Under the nose of a robot's outer arm, a rotating nut's tail sticks out, and the 25 mm tool shaft passes through it. A cover is needed that also stops the shaft if it rises too far. Heights count down from the casting's seat face, which has a 62 mm bore and lies in a recess 79 mm wide and 1.5 deep. It has three tapped M4 holes on a 70 mm circle. The nut's tail, 51 mm across, turns and ends at 9.5. A collar on the shaft, 45 mm across, stands with its top at 27.5 when the tool is fully raised, and must land 3 mm later on a urethane washer of 42 x 30 x 10 mm. The nut must not feel the blow, about 42 J: 16 J from 21 kg at 1.25 m/s, another 16 J from the ball nut higher up and its pulley, which turn at 3000 rpm to lift the shaft, and 10 J from their motor at 6000 rpm. The part is in plain view in dusty halls. 300 a year.

The blow has to go round the nut into the casting, so this is a turned steel cup with a web between washer and nut. The web is 4 mm thick, has a 27 mm hole for the shaft, and stays 1 mm below the nut's tail. The washer is glued into a 42.2 mm nest, 2 mm deep, with its face at 24.5, where the collar must land.

If the washer gives 5 mm, 42 J means 8.4 kN on average and, as the force grows with the squeeze, a peak of about 17 kN. It climbs through the neck, 57 mm outside and 52.5 inside, as 43 MPa, and presses the 78 mm flange against the casting. The three M4 screws therefore only carry the cup's weight.

But the washer pushes some 9 mm inside the neck, so the web tilts and bends the neck's 2.25 mm wall where they meet. That adds about 500 MPa, which makes some 540 in all. 6061-T6 yields at about 275, so an aluminium cup would give way, and its web could be driven into the nut. The cup is therefore turned from 42CrMo4 bar, bought quenched and tempered to a yield of at least 650 MPa. It weighs 183 g, 120 more than in aluminium.

A 61.96 mm pilot centres it in the bore. Below the web, a thin skirt with a 48.5 mm bore hides the washer and lets the collar enter with 1.75 mm a side. The outside is tumbled and painted, with the pilot and the flange's upper face masked. Bare steel rusts, so these faces and the inside are oiled once the washer is glued in.

The part in build123d (millimetres):

```python
"""Nose cup, of 42CrMo4, quenched and tempered. z points up, and the casting's seat face lies at z = -66.5."""

import math
from types import SimpleNamespace as Sizes
from build123d import *

def polar(r, angle, x=0, y=0):
    return x + r * math.cos(math.radians(angle)), y + r * math.sin(math.radians(angle))


def ring(circle, count, start=0, x=0):
    return [polar(circle / 2, start + 360 * k / count, x) for k in range(count)]


OVERRUN = 3  # from each end of the stroke to its stop
CLEAR = {3: 3.4, 4: 4.5, 5: 5.5, 6: 6.6, 8: 9.0}
LEAD_IN = 0.5
PILOT_PLAY = 0.04
NOSE_Z = -68
SPLINE_SEAT = -33
QUILL_D = 25
QUILL_Z = -136
COLLAR_T = 12
COLLAR_Z = 30
BUMPER_H = 10
NOSE_BUMPER = (42, 30)
CUP_D, CUP_Z = 51, -93
CUP_BORE, CUP_NECK, CUP_FLANGE, CUP_FLANGE_T, CUP_SEAT, CUP_SCREWS = 48.5, 57, 78, 3, NOSE_Z + 1.5, ring(70, 3)
SPLINE_NUT = Sizes(body=62, flange=78, flange_t=6, below=16, sleeve=53, tail=51, span=(-43, 28), screw=4, screws=ring(70, 6, 30), pulley_screws=ring(45, 6))
ON_FLOOR = (Align.CENTER, Align.CENTER, Align.MIN)


def rod(d, z0, z1, spots=((0, 0),), mode=Mode.ADD):
    with Locations(*[(x, y, min(z0, z1)) for x, y in spots]):
        Cylinder(d / 2, abs(z1 - z0), align=ON_FLOOR, mode=mode)


def bore(d, z0, z1, spots=((0, 0),)):
    rod(d, z0, z1, spots, Mode.SUBTRACT)


def turned(corners, mode=Mode.ADD):
    """A revolved section of corners (radius, z). A third number rounds the corner, or chamfers it if negative."""
    with BuildSketch(Plane.XZ, mode=Mode.PRIVATE) as section:
        with BuildLine():
            Polyline(*[corner[:2] for corner in corners], close=True)
        make_face()
        for r, z, size in (corner for corner in corners if len(corner) > 2):
            (fillet if size > 0 else chamfer)(section.vertices().sort_by_distance((r, z, 0))[0], abs(size))
    revolve(section.sketch, Axis.Z, mode=mode)


WEB_BORE = QUILL_D + 2
BUMPER_Z = QUILL_Z + COLLAR_Z + COLLAR_T + OVERRUN


def cup_section():
    """From the pilot down the outside to the skirt, then up the inside: the bumper's seat, the web, and room for the spline nut's tail."""
    pilot, under, seat = (SPLINE_NUT.body - PILOT_PLAY) / 2, CUP_SEAT - CUP_FLANGE_T, BUMPER_Z + BUMPER_H
    room, floor, nest = (SPLINE_NUT.tail + 1.5) / 2, SPLINE_SEAT + SPLINE_NUT.span[0] - 1, NOSE_BUMPER[0] / 2 + 0.1
    return [(pilot, CUP_SEAT + 3, -LEAD_IN), (pilot, CUP_SEAT), (CUP_FLANGE / 2, CUP_SEAT), (CUP_FLANGE / 2, under), (CUP_NECK / 2, under), (CUP_NECK / 2, floor - 1.5), (CUP_D / 2, floor - 3), (CUP_D / 2, CUP_Z),
            (CUP_BORE / 2, CUP_Z, -LEAD_IN), (CUP_BORE / 2, seat - 2), (nest, seat - 2), (nest, seat), (WEB_BORE / 2, seat), (WEB_BORE / 2, floor), (room, floor), (room, CUP_SEAT + 3, -LEAD_IN)]


with BuildPart() as cup:
    turned(cup_section())
    bore(CLEAR[4], CUP_SEAT - CUP_FLANGE_T, CUP_SEAT, CUP_SCREWS)

result = cup.part
```
